Please design the tube or bar that crosses under a potting machine's deck. It joins two long top rails, 60 mm square, with 1495 mm between their inner faces, and its top must be level with theirs. A 30 mm square deck bearer, 1408 mm long, will lie along it and be joined to it.

The work on the table puts about 350 N on each crossing. Someone leaning or kneeling on the deck can put 1000 N in the middle, and that may bend it for the moment but not for good. Watch the drive belts: each returns underneath, close to the rails, with the tips of its teeth 47 mm below the rails' top. It runs the whole length of the table and must not rub. Five go into each machine, so 300 a year.

The belt decides the depth. A 60 mm tube like the rails would reach 13 mm past it, and a 50 mm one would touch. A 40 mm square tube leaves 7 mm.

With a 1.5 mm wall its section modulus is about 2,600 mm³. A person's 1000 N in the middle of 1495 mm gives 374 N m and some 142 MPa, even if the bearer above is ignored. Mild steel takes that without a set. Once the bearer is welded along the top, the pair is about three and a half times as stiff as this tube alone, and the work's 350 N sags it roughly 0.6 mm.

It is sawn square at 1495 mm and welded between the rails. It has no holes, because everything fastened to the table goes into the bearer.

The part in CadQuery (millimetres):

```python
"""Cross member. It lies along x about its own middle, so the rails' top is at z = 20."""

import cadquery as cq

WIDTH = 1615
TUBE, TUBE_R = 60, 5
TUBE_WALL = 1.5
END_BAY = WIDTH - 2 * TUBE
CROSS = 40


def tube_corner(wall):
    return max(TUBE_R, wall + 2)


length = END_BAY
side = CROSS
wall = TUBE_WALL

bore = (
    cq.Workplane("XY")
    .box(length, side - 2 * wall, side - 2 * wall)
    .edges("|X")
    .fillet(tube_corner(wall) - wall)
)

result = (
    cq.Workplane("XY")
    .box(length, side, side)
    .edges("|X")
    .fillet(tube_corner(wall))
    .cut(bore)
)
```
